A steam iron boils its water in an open-topped aluminium casting, and this part closes the top. Measured from the iron's nose, the chamber runs from 36 to 150 mm and widens from 40 to 105 mm. A soft gasket lies on its wall, and metal collars with tapped holes set the closed height.

M3 collars stand at 43, 77, 110 and 144.5 mm, at 17.4, 33.6, 42.9 and 46.6 mm to each side, and one at 144 mm on the centreline. Two M4 collars stand at 133.5 mm, 23.9 mm to each side; thermostats are fixed there, on top of this part, and must feel the casting's heat. A water valve in a rubber grommet needs a 10 mm hole at 78 mm on the centreline. Steam at 200 °C presses with 0.2 bar at most. 300,000 a year.

At 0.2 bar on roughly 9,600 mm² the steam lifts with about 190 N, some 21 N for each of the nine M3 screws. The screws are at most 47 mm apart, so a flat 1 mm sheet is enough.

The thermostats decide the metal. They stand on this sheet, so heat must cross it quickly. Aluminium 5052-H32 conducts several times better than stainless steel and expands much like the casting.

The outline follows the chamber with 0.3 mm to spare all round. Holes are 3.4 mm for M3 and 4.5 mm for M4. The sheet lands on the collars, which stop the screws from crushing the gasket. The outer M3 holes keep at least 3.7 mm of metal to the edge, well over the 1.5 thicknesses that piercing needs. Outline and holes are blanked and pierced in one stroke, with no forming.

The part in CadQuery (millimetres):

```python
"""Chamber cover."""

import math
import cadquery as cq

SIDES = (1, -1)
CLEAR = {3: 3.4, 4: 4.5}
SOLE_R = 222
SOLE_HALF = 59
SOLE_WIDEST = 150
COVER_SCREW_X = (43, 77, 110, 144.5)
CHAMBER_X = (36, 150)
COVER_T = 1
INLET_X = 78
INLET_D = 10
DIAL_X = 163
STAT_REACH = 38
STAT_TURN = 141
STAT_SEATS = [(DIAL_X + STAT_REACH * math.cos(math.radians(STAT_TURN)), s * STAT_REACH * math.sin(math.radians(STAT_TURN))) for s in SIDES]


def along_sole(xs, depth):
    return [(x, s * (math.sqrt((SOLE_R - depth) ** 2 - (x - SOLE_WIDEST) ** 2) - SOLE_R + SOLE_HALF)) for x in xs for s in SIDES]


def chamber_plate(thickness, depth=0):
    x0, x1 = CHAMBER_X[0] + depth, CHAMBER_X[1] - depth
    points = along_sole((x0, (x0 + x1) / 2, x1), 6.5 + depth)
    (start, mid, end), (low_start, low_mid, low_end) = points[::2], points[1::2]
    return (
        cq.Workplane("XY")
        .moveTo(*low_start)
        .threePointArc(low_mid, low_end)
        .lineTo(*end)
        .threePointArc(mid, start)
        .close()
        .extrude(thickness)
        .edges("|Z")
        .fillet(7 - depth)
    )


COVER_SCREWS = [*along_sole(COVER_SCREW_X, 12.3), (CHAMBER_X[1] - 6, 0)]
COVER_HOLES = {3: COVER_SCREWS, 4: STAT_SEATS}

sheet = chamber_plate(COVER_T, -0.3)
for d, places in COVER_HOLES.items():
    sheet = sheet.faces(">Z").workplane(origin=(0, 0, 0)).pushPoints(places).hole(CLEAR[d])
sheet = sheet.faces(">Z").workplane(origin=(0, 0, 0)).pushPoints([(INLET_X, 0)]).hole(INLET_D)

result = sheet
```
